Coolant must stay out of the encoder at the back of a servo motor, where a plastic cap closes on a machined aluminium face. Design the seal between them.

The cap's rim is an octagon 74 mm across flats; its inside is 66.6 mm, with corners rounded to 5.8 mm. Four round feet, 6 mm across and 1 mm high, stand on the aluminium at radius 41 on every second corner, with an M3 screw through each. They fix the gap at 1 mm. On the other four corners the face has bolt recesses 7.4 mm wide at radius 42.5, sealed separately, and encoder ears that reach out to radius 34.

The moulded rim is not perfectly flat, and the screws are small, so closing force must be low. The face gets warm, and the cap comes off for service. We need 10,000 a year.

With a rim that is not flat and only four M3 screws, a solid rubber sheet would not close all round. Closed-cell nitrile foam does, at low force, and it withstands coolant oil. A steel-rule die cuts it from sheet.

It is 1.5 mm thick. The feet stop the cap at 1 mm, so the foam is always squeezed by a third, however hard the screws are driven.

The outline follows the rim at 74 mm across flats. The opening is 65 mm, which gives a band 4.5 mm wide and passes the encoder's ears with about 0.8 mm to spare. The rim presses on the outer 3.7 mm of the band; the inner 0.8 mm lies free inside the cap and seals nothing. Four corners are cut out round the feet with the same 6 mm circle; there 3.2 mm of foam remains inside the screw, 2.4 mm of it under the rim, so the screw holes lie outside the seal. This is its narrowest place. At the other corners about 4 mm lies on metal inside the bolt recesses, 3.2 mm of it under the rim.

The cut-outs also hold the gasket in place while the cap goes on.

The model, in OpenSCAD:

```openscad
// Cap gasket.

$fn = 96;

DOWEL_ANGLE = 67.5;
CAP_RIM = 74;
CAP_SCREW_R = 41;
FOOT_D = 6;
FOAM_T = 1.5;
FOAM_INSIDE = 65;
FOAM_CORNER = 5;

eps = 0.01;

module octagon(across, corner) {
    offset(r = corner)
        rotate(22.5)
            circle(r = (across / 2 - corner) / cos(22.5), $fn = 8);
}

module gasket() {
    difference() {
        linear_extrude(FOAM_T)
            octagon(CAP_RIM, FOAM_CORNER);
        translate([0, 0, -eps])
            linear_extrude(FOAM_T + 2 * eps) {
                octagon(FOAM_INSIDE, FOAM_CORNER);
                for (i = [0:3])
                    rotate(DOWEL_ANGLE + i * 90)
                        translate([CAP_SCREW_R, 0])
                            circle(d = FOOT_D);
            }
    }
}

gasket();
```
